- Elbow axle of a palletizing robot, fixed in the lower arm. Datum: the arm's middle plane; plus is the near side.
- Lower arm's ears: 85 to 125 mm on both sides, bored 72 mm.
- Upper arm: two opposed tapered bearings, bore 60, outer faces at ±69; seals for a 72 mm surface at 70 to 80. On the near side a sleeve, 60 inside and 72 outside, runs from 69 to 126, then an M60×2 nut.
- Levelling plate: seal for 56 mm at 141 to 149; bearings, bore 50, at 150 to 170 and 215 to 235; an M45×1.5 nut, 12 high.
- Balancer pin at -257: spigot 40 × 12 mm and an M16 screw.
- Loads: upper arm 76 kN; balancer 19.5 kN at -282; levelling rods 5.5 kN at 381 and 6.3 kN at 135.
- 500 a year, indoors.

Three loads bend this shaft:

- The balancer: 19.5 kN × 157 mm at the far ear's face gives 84 MPa in 72 mm. With the ears as plain supports, its moment runs on toward the near ear: 19.5 × 177 × 174/210 = 2.86 kN m at the shoulder at -69 mm gives 135 MPa in 60 mm, the highest stress in the shaft.
- The upper arm: 38 kN × 51 mm between bearing and ear gives 91 MPa in 60 mm.
- The levelling rods: 5.5 × 231 + 6.3 × 15 = 1.37 kN m gives 111 MPa at the root of the 50 mm seat.

They change with every cycle, so the shaft is turned from 42CrMo4 and blackened. Cracks would start at sharp roots, first at the shoulder at -69 mm, so the roots that bend have radii: 1 mm at -135, -69 and 139 mm and at the 50 mm seat, and 0.6 mm between the collar and the ear, whose bore has a 0.8 mm chamfer. The 57 mm groove has 0.6 mm too, as its lead-ins leave walls only 0.7 mm high; the levelling rods put at most 5.5 × 262 + 6.3 × 16 = 1.54 kN m on it, which gives 85 MPa. The 42.5 mm groove stays sharp: it lies beyond the last seat and carries only its nut's pull.

An 84 mm collar stops against the far ear, where the shaft is 0.045 mm oversize and pressed in. From there the seats get smaller toward the near side, so bearings, sleeve and both nuts go on from that end. The shoulder at -69 mm carries the far bearing's inner ring. The far end is bored 40 mm and tapped M16 for the balancer pin.

CAD program (FreeCAD, mm):

```python
"""Elbow shaft."""

import math
import FreeCAD as App
import Part
from FreeCAD import Vector

PITCH = {16: 2}
SLIP = 0.04  # play of a pin in its bore
PRESS = 0.045
LEAD = 0.8
BALANCER_FACE = 257
EAR_IN = 85
EAR_OUT = 125
ELBOW_HUB_Y = 80
ROD_BEARING = (40, 62, 22)
ELBOW_BEARING = (60, 100, 30)
TRIANGLE_BEARING = (50, 80, 20)
ELBOW_SEAL = (72, 100, 10)
TRIANGLE_SEAL = (56, 80, 8)
ELBOW_CONE_Y = ELBOW_HUB_Y - ELBOW_SEAL[2] - 1
TRIANGLE_BEARINGS_AT = (150, 215)
PIVOT_SPIGOT = 14
PIN_THREAD = 42
JOURNAL_D = 72
ELBOW_THREADS = [(60, 124, 139, 2), (45, 235, 250, 1.5)]
ELBOW_SHAFT = [(JOURNAL_D, -BALANCER_FACE, -135), (84, -135, -EAR_OUT), (JOURNAL_D + PRESS, -EAR_OUT, 1 - EAR_IN), (JOURNAL_D - SLIP, 1 - EAR_IN, -ELBOW_CONE_Y),
               (ELBOW_BEARING[0], -ELBOW_CONE_Y, 119), (57, 119, 124), ELBOW_THREADS[0][:3], (TRIANGLE_SEAL[0], 139, TRIANGLE_BEARINGS_AT[0]),
               (TRIANGLE_BEARING[0], TRIANGLE_BEARINGS_AT[0], 231), (42.5, 231, 235), ELBOW_THREADS[1][:3]]
TRIANGLE_SEAT_R = 1  # at the root of the levelling plate's 50 mm seat: the largest radius that the corner of a 32010 cone clears
# The roots that bend: (diameter, place, radius). The ear's chamfer clears 0.6, and the walls of the 57 mm groove have room for no more
ELBOW_ROOTS = [(JOURNAL_D, -135, 1), (JOURNAL_D + PRESS, -EAR_OUT, 0.6), (ELBOW_BEARING[0], -ELBOW_CONE_Y, 1), (57, 119, 0.6), (57, 124, 0.6),
               (TRIANGLE_SEAL[0], 139, 1), (TRIANGLE_BEARING[0], TRIANGLE_BEARINGS_AT[0], TRIANGLE_SEAT_R)]

# (name, kind, diameter, top, floor, lead-in chamfer)
ELBOW_SHAFT_BORES = [("balancer pin", "bore", ROD_BEARING[0], -BALANCER_FACE, PIVOT_SPIGOT - BALANCER_FACE, LEAD),
                     ("balancer screw", "tap", 16, PIVOT_SPIGOT - BALANCER_FACE, PIN_THREAD - BALANCER_FACE, 0)]


def turned(profile):
    """A body of revolution about z from (radius, z)."""
    points = [Vector(r, 0, z) for r, z in profile]
    face = Part.Face(Part.makePolygon(points + points[:1]))
    return face.revolve(Vector(0, 0, 0), Vector(0, 0, 1), 360)


def stepped(steps):
    """The (radius, z) profile of a stepped shaft, with a lead-in on each outer corner."""
    profile = []
    for before, (d, z0, z1), after in zip([(0,), *steps], steps, [*steps[1:], (0,)]):
        r = d / 2
        profile += [(r - LEAD, z0), (r, z0 + LEAD)] if d - before[0] > 2 * LEAD else [(r, z0)]
        profile += [(r, z1 - LEAD), (r - LEAD, z1)] if d - after[0] > 2 * LEAD else [(r, z1)]
    return profile


def cut_profile(kind, d, top, floor, lead):
    """What a round feature takes away, as (radius, z), going up from its top to its floor."""
    r = d / 2
    end = [(0, floor)]
    if kind == "tap":
        core, deep = (d - PITCH[d]) / 2, floor + 2 * PITCH[d]
        end = [(0, deep + core * math.tan(math.radians(20))), (core, deep), (core, floor)]
    mouth = [(r, top + lead), (r + lead, top)] if lead else [(r, top)]
    return [*end, (r, floor), *mouth, (0, top)]


def lathe_piece(steps, cuts=()):
    piece = turned([(0, steps[0][1]), *stepped(steps), (0, steps[-1][2])])
    for name, *cut in cuts:
        piece = piece.cut(turned(cut_profile(*cut)))
    return piece


piece = lathe_piece(ELBOW_SHAFT, ELBOW_SHAFT_BORES)
for d, z, radius in ELBOW_ROOTS:
    root = [e for e in piece.Edges if isinstance(e.Curve, Part.Circle)
            and abs(e.Curve.Radius - d / 2) < 1e-3 and abs(e.Curve.Center.z - z) < 1e-3]
    piece = piece.makeFillet(radius, root)

result = piece
Part.show(result)
```
